This part ties a ball nut to the ram that the screw raises and lowers.

Datum: screw axis at the nut flange's lower face; y toward the ram.
- Nut to DIN 69051: body 50 mm, flange 80 mm, six M8 screws on a 65 mm circle, at 0°, ±45°, ±135° and 180° from x. They reach 16 mm below the flange.
- The ram's mounting face lies at y 51. It has M12 threads at x ±65, 25 mm below the datum, and 8 mm dowel holes at x ±65, 9 mm below it.
- Guide blocks stand at x ±90, and a fixed plate at y −50.
- Axial force: 6.5 kN continuous, 15.8 kN peak, both ways.
- The nut must stay in line with the screw after refitting.
- Oily, some dust. 12 a year.

Bore, flange face and foot have to be true to one another, so the block is milled from solid S235 and its seat bored, with no weld to move them. It is blackened, as paint would spoil the faces.

The nose has a 42 mm radius. That backs the whole 80 mm flange and clears the fixed plate by 8 mm. At the foot it spreads to 160 mm, 10 mm inside each guide block, with ears 35 mm thick for the M12 screws.

The block is 50 mm high with the screws at half height, so it resists tipping equally both ways. At peak, 15.8 kN × 51 mm = 806 N m, held over 25 mm by two screws: 16 kN each, within an M12's preload. Two reamed dowels bring it back to the same line. The M8 threads are 20 mm deep for the 16 mm used.

The model, in CadQuery:

```python
"""Nut block, drawn up from its underside: z = 50 here is the brief's datum, the nut flange's lower face."""

from math import cos, radians, sin
import cadquery as cq

SIDES = (-1, 1)
PITCH = {3: 0.5, 4: 0.7, 5: 0.8, 6: 1, 8: 1.25, 10: 1.5, 12: 1.75, 16: 2, 24: 3}  # ISO metric coarse
CLEAR = {3: 3.4, 4: 4.5, 5: 5.5, 6: 6.6, 8: 9, 10: 11, 12: 13.5, 16: 17.5}  # ISO 273 medium
SEAT_STOCK = 4
PIN_D = 8
LEAD_IN = 0.5
BLOCK_H = 60
RISER_T = 45 - SEAT_STOCK
SCREW_OFF = 50
PILLOW_W = 160
PILLOW_R = 42
PILLOW_BOLT_X = 65
PILLOW_PIN_Z = 41
NUT_BLOCK_H = 50
NUT_EAR = 35
NUT_D = 50
NUT_PCD = 65
NUT_THREAD = 20
NUT_OFF = BLOCK_H + RISER_T - SCREW_OFF


def bolt_circle(d, count, start=0):
    return [(d / 2 * cos(radians(start + 360 * k / count)), d / 2 * sin(radians(start + 360 * k / count))) for k in range(count)]


NUT_SCREWS = [p for k, p in enumerate(bolt_circle(NUT_PCD, 8)) if k % 4 != 2]  # DIN 69051 hole pattern 1: two threes, 45 degrees apart


def blind_taps(body, d, depth, mouths):
    """Blind threads, with the core hole three pitches deeper."""
    return (
        body.pushPoints(mouths).hole(d, depth)
        .pushPoints(mouths).hole(round(d - PITCH[d], 1), depth + 3 * PITCH[d])
    )


def pillow_block(reach, ear, height):
    """A round-nosed block whose foot lies reach from its bore, with an ear at each side."""
    half = PILLOW_W / 2
    shoulder = reach - ear
    return (
        cq.Workplane("XY")
        .moveTo(-PILLOW_R, 0)
        .threePointArc((0, -PILLOW_R), (PILLOW_R, 0))
        .lineTo(PILLOW_R, shoulder)
        .lineTo(half, shoulder)
        .lineTo(half, reach)
        .lineTo(-half, reach)
        .lineTo(-half, shoulder)
        .lineTo(-PILLOW_R, shoulder)
        .close()
        .extrude(height)
        .edges("|Z")
        .edges(cq.selectors.BoxSelector((-PILLOW_R - 1, shoulder - 1, 0), (PILLOW_R + 1, shoulder + 1, height)))
        .fillet(12)
    )


top = cq.Workplane("XY", origin=(0, 0, NUT_BLOCK_H))
rear = cq.Workplane("XZ", origin=(0, NUT_OFF, 0))

part = (
    pillow_block(NUT_OFF, NUT_EAR, NUT_BLOCK_H)
    .copyWorkplane(top)
    .pushPoints([(0, 0)])
    .cskHole(NUT_D, NUT_D + 2 * LEAD_IN, 90)
    .copyWorkplane(rear)
    .pushPoints([(s * PILLOW_BOLT_X, NUT_BLOCK_H / 2) for s in SIDES])
    .circle(CLEAR[12] / 2)
    .cutBlind(NUT_EAR)
    .copyWorkplane(rear)
    .pushPoints([(s * PILLOW_BOLT_X, PILLOW_PIN_Z) for s in SIDES])
    .circle(PIN_D / 2)
    .cutBlind(NUT_EAR)
)
part = blind_taps(part.copyWorkplane(top), 8, NUT_THREAD, NUT_SCREWS)

result = part
```
